Under a drone, the camera mount hangs from soft dampers. This piece joins the two; 800 a year. Datum: the mount's middle, nose toward -y.

- Six dampers, in pairs 11 mm either side of spokes at 90, 210 and 330 degrees, 62 mm out. Each has a neck 7 mm across and 2 mm long between collars.
- Slack 1.5 mm safety ropes, on the spokes at 62 mm.
- Below: a dovetail block 60 x 48 mm, with M3 screws at (±25, ±18), a lock's screw at (25, 0) and a connector's screws at (±10, 19).
- Above: a fixed plate, whose screws on the spokes at 40 mm are turned from below; their heads are 5.7 mm across.
- A payload catch of 0.8 mm sheet, which lies on top of this piece and bends down through it from x = 12. Its tooth hangs at x = 15.2 to 16; bend and tooth span y = -33 to -24.2. The payload can push it toward the nose.

Payload 1.5 kg, outdoors.

Three groups of dampers round one block make a three-armed star. The dampers' necks fix its thickness at 2 mm. It is laser-cut from 6061-T6, tumbled, since a burr would cut the silicone, and anodised.

Each arm carries a third of 15 N. At the block's edge, 38 mm from the dampers, that is 190 N mm. Even on the arm's narrowest 23 mm it gives only 12 MPa.

The dampers pull through 7 mm holes. The ropes have 3.5 mm holes, so they hang free and don't bypass the dampers. On each arm a 6.5 mm hole lets a key and a screw's head through to the plate above, so the whole mount comes off in one piece.

The catch's tooth drops through a window that ends 0.3 mm ahead of it. If the payload pushes, the tooth leans on the plate there and its thin leaf is spared. A 24 mm hole in the middle saves mass.

CAD program (OpenSCAD, mm):

```openscad
// Lower isolator plate.

$fn = 96;

M3_CLEAR = 3.4;
DAMPER_R = 62;
DAMPER_PAIR = 11;
STAR_ANGLES = [90, 210, 330];
STAR_T = 2;
STAR_SCREW_R = 40;
DAMPER_NECK = 7;
TETHER_D = 1.5;
DOVETAIL_SCREWS = [[-25, -18], [25, -18], [-25, 18], [25, 18]];
CONNECTOR_SCREWS = [[-10, 19], [10, 19]];
RELEASE_AT = [25, 0];
SAFETY_T = 0.8;
SAFETY_R = 3.2;
SAFETY_X = 12;
SAFETY_Y = [-33, -24.2];
eps = 0.01;

function unit(v) = v / norm(v);

// A point of the plan turned about the origin; a corner radius after x and y stays.
function turned(p, angle) =
    [p.x * cos(angle) - p.y * sin(angle), p.x * sin(angle) + p.y * cos(angle), p.z];

// The arc that rounds corner b, between its neighbours a and c, by the radius b.z.
function corner(a, b, c) =
    let (
        at = [b.x, b.y],
        back = unit([a.x, a.y] - at),
        ahead = unit([c.x, c.y] - at),
        half = acos(back * ahead) / 2,
        inward = unit(back + ahead),
        centre = at + inward * b.z / sin(half),
        middle = atan2(-inward.y, -inward.x),
        side = sign(cross(ahead, back)),
        steps = ceil($fn * (180 - 2 * half) / 360)
    )
    [for (i = [0 : steps])
        let (t = middle + side * (90 - half) * (2 * i / steps - 1))
        centre + b.z * [cos(t), sin(t)]];

// A polygon with its corners rounded by the third number in each point.
module outline(points) {
    n = len(points);
    polygon([for (i = [0 : n - 1])
        each corner(points[(i + n - 1) % n], points[i], points[(i + 1) % n])]);
}

module slab(x0, x1, y0, y1, r) {
    offset(r = r) offset(delta = -r)
        translate([x0, y0]) square([x1 - x0, y1 - y0]);
}

module discs(d, spots = [[0, 0]]) {
    for (p = spots) translate(p) circle(d = d);
}

module star_outline(waist) {
    arm = [
        [waist / 2, -waist * sin(60), 20],
        [DAMPER_R - 12, -8, 6],
        [DAMPER_R - 7, -DAMPER_PAIR - 7.5, 5],
        [DAMPER_R + 7.5, -DAMPER_PAIR - 7.5, 7],
        [DAMPER_R + 7.5, DAMPER_PAIR + 7.5, 7],
        [DAMPER_R - 7, DAMPER_PAIR + 7.5, 5],
        [DAMPER_R - 12, 8, 6]
    ];
    outline([for (a = STAR_ANGLES) for (p = arm) turned(p, a)]);
}

difference() {
    linear_extrude(STAR_T) star_outline(38);

    translate([0, 0, -eps]) linear_extrude(STAR_T + 2 * eps) {
        discs(24);
        discs(M3_CLEAR, concat(DOVETAIL_SCREWS, CONNECTOR_SCREWS, [RELEASE_AT]));
        for (a = STAR_ANGLES) rotate(a) {
            discs(DAMPER_NECK, [[DAMPER_R, -DAMPER_PAIR], [DAMPER_R, DAMPER_PAIR]]);
            discs(TETHER_D + 2, [[DAMPER_R, 0]]);
        }
        // its end backs the catch's tooth
        slab(SAFETY_X - 0.5, SAFETY_X + SAFETY_R + SAFETY_T + 1.2,
             SAFETY_Y[0] - 0.3, SAFETY_Y[1] + 0.3, 0.3);
        // a key reaches the upper plate's screws
        for (a = STAR_ANGLES) rotate(a) discs(6.5, [[STAR_SCREW_R, 0]]);
    }
}
```
